Three of these wheels on each side carry and guide the rubber track of a 70 kg firefighting robot; 300 are needed a year. The belt is 104 mm wide and 16 mm thick with its tread, and the lower axle's centre lies 74 mm above ground; one row of lugs, 24 mm wide and 11 mm high, runs inside the belt on its centre line. The fixed axle is 20 mm in diameter, with a shoulder and a circlip 24 mm to either side of that line, and the wheel turns on it at up to 175 rpm in water and grit, under as much as 1.9 kN from the track's tension.

Axle height less belt thickness gives a radius of 74 − 16 = 58 mm. The lugs need a free path, so I make a twin wheel: two 20 mm rims with a 28 mm groove between them. That leaves 2 mm beside each lug, and the groove's floor at 42 mm radius leaves 5 mm under the tips.

Two sealed 6004 bearings share the 1.9 kN, far below their static rating of about 5 kN each. Their seats are sunk 10 mm into the 68 mm wheel, which puts their outer faces 48 mm apart, between shoulder and circlip.

Turning from 6061 bar suits a round part at 300 a year, and anodising resists the grit. Ten 11 mm holes through the rims take out about 38 cm³, or 0.1 kg a wheel, and still leave 3.5 mm of metal outside them, or 2 mm at the chamfered edges.

The model, in build123d:

```python
"""Idler: z runs along the axle from one end face of the wheel, so the belt's centre line lies at z = 34."""

from math import acos, cos, radians, sin, tan
from build123d import *

SEAT_PRESS = 0.025
BREAK = -0.5  # a corner of a section: a negative size is a chamfer, a positive one a radius
B6004 = (20, 42, 12)
IDLER_R = 58
WHEEL_W, WHEEL_GROOVE, WHEEL_RECESS = 68, 28, 10
IDLER_HOLES, IDLER_HOLE_D, IDLER_HOLE_R, IDLER_ROOT_R = 10, 11, 49, 42
UPPER = (Align.CENTER, Align.CENTER, Align.MAX)


def polar(r, angle, centre=(0, 0)):
    return (centre[0] + r * cos(radians(angle)), centre[1] + r * sin(radians(angle)))


def ring_of(r, count, start=0, centre=(0, 0)):
    return [polar(r, start + 360 * k / count, centre) for k in range(count)]


def outline(corners, radius=0):
    """A face inside corners (u, v) or (u, v, size): a positive size rounds the corner, a negative one chamfers it."""
    points, runs = [Vector(c[0], c[1]) for c in corners], []
    for k, p in enumerate(points):
        size = corners[k][2] if len(corners[k]) > 2 else radius
        a, b = (points[k - 1] - p).normalized(), (points[(k + 1) % len(points)] - p).normalized()
        half = acos(max(-1, min(1, a.dot(b)))) / 2
        back = size / tan(half) if size > 0 else -size
        crest = p + (a + b).normalized() * (size / sin(half) - size) if size > 0 else None
        runs.append((p + a * back, crest, p + b * back))
    edges = []
    for (start, crest, end), (after, _, _) in zip(runs, runs[1:] + runs[:1]):
        if (end - start).length > 1e-6:
            edges.append(Edge.make_line(start, end) if crest is None else Edge.make_three_point_arc(start, crest, end))
        if (after - end).length > 1e-6:
            edges.append(Edge.make_line(end, after))
    face = Face(Wire(edges))
    return face if face.normal_at().Z > 0 else -face


def turn(section, mode=Mode.ADD):
    """Revolves corners (radius, height) about z."""
    revolve(Plane.XZ * outline(section), Axis.Z, mode=mode)


def drill(places, d, depth):
    """Holes from each place down its z axis."""
    with Locations(*places):
        Cylinder(d / 2, depth, align=UPPER, mode=Mode.SUBTRACT)


def on(height, points):
    return [(*p, height) for p in points]


def wheel_section(r, root_r, bearing, recess):
    """A twin wheel with a groove for the track's lugs, and a bearing seat in each face."""
    seat, stop, flange = (bearing[1] - SEAT_PRESS) / 2, bearing[1] / 2 - 3, (WHEEL_W - WHEEL_GROOVE) / 2
    face = [(seat, recess, BREAK), (root_r - 3, recess, 2), (root_r - 3, 0, BREAK)] if recess else [(seat, 0, BREAK)]
    half = [(stop, recess + bearing[2]), (seat, recess + bearing[2]), *face, (r, 0, -1.5), (r, flange, -1.5), (root_r, flange)]
    return half + [(c[0], WHEEL_W - c[1], *c[2:]) for c in reversed(half)]


IDLER_SECTION = wheel_section(IDLER_R, IDLER_ROOT_R, B6004, WHEEL_RECESS)

with BuildPart() as idler:
    turn(IDLER_SECTION)
    drill(on(WHEEL_W, ring_of(IDLER_HOLE_R, IDLER_HOLES)), IDLER_HOLE_D, WHEEL_W)

result = idler.part
```
